A pair of spray nozzles hangs on a crossbar under each rear motor. What's missing is the link between the motor's underside and that crossbar.

Heights are below the arm's axis. The upper socket has a 14.1 mm bore from 30 to 88 mm, open at both ends, and a clamp's shell lies above it at 21. Two M4 set screws press from opposite sides at 42 mm, and they must hold the link at whatever angle the spray needs. The crossbar's socket has the same bore, from 150 to 188 mm, with an M3 bolt straight across at 174 mm; here nothing may turn.

In the field someone will walk into the nozzles: reckon with 100 N sideways at their tips, 295 mm down and 146 mm out to either side of the link, and no lasting bend. Chemicals drip on it all season. No hose or lead needs to pass through. 2,000 a year.

Two round bores of equal size ask for a plain round bar or tube of 14 mm. Round also lets the link turn to any angle before the set screws bite.

The knock sizes it. From the upper socket's mouth to the tips is 207 mm, so 100 N gives 20.7 N·m. A tube with 2.5 mm walls has a section modulus of 223 mm³ and sees 93 MPa in bending. If the knock lands on one nozzle, square to the crossbar, it also twists the tube with 14.6 N·m. That is 33 MPa of shear and 109 MPa together with the bending, about two fifths of what 6061-T6 bears before it yields. Each set screw would have to hold 1,040 N by friction against that twist, likely more than an M4 can, so expect the link to turn in its socket and set the angle again after such a knock. A solid bar would add weight at the end of an arm for nothing.

It is 150 mm long, from 32 to 182 mm below the axis. That keeps its top 2 mm inside the upper socket, clear of the clamp, and puts 56 mm in that socket and 32 mm in the crossbar's. One 3.2 mm cross hole, 8 mm from the lower end, takes the M3 bolt and keys the crossbar.

The tube is sawn, drilled in a jig, tumbled and anodised against the chemicals.

The model, in CadQuery:

```python
"""Nozzle stem. Its lower end is z = 0, 182 mm below the arm's axis; STEM_TOP and YOKE_Z count from that axis."""

import cadquery as cq

STEM_D = 14
STEM_WALL = 2.5
STEM_TOP = -32
YOKE_Z = -188
YOKE_BOLT_AT = 14
YOKE_BOLT_HOLE_D = 3.2

STEM_FOOT = YOKE_Z + 6
STEM_L = STEM_TOP - STEM_FOOT


def make_nozzle_stem():
    stock = cq.Workplane("XY").circle(STEM_D / 2).circle(STEM_D / 2 - STEM_WALL).extrude(STEM_L)
    bolt_hole = (
        cq.Workplane("XZ", origin=(0, 0, YOKE_Z + YOKE_BOLT_AT - STEM_FOOT))
        .circle(YOKE_BOLT_HOLE_D / 2)
        .extrude(STEM_D / 2 + 1, both=True)
    )
    return stock.cut(bolt_hole)


result = make_nozzle_stem()
```
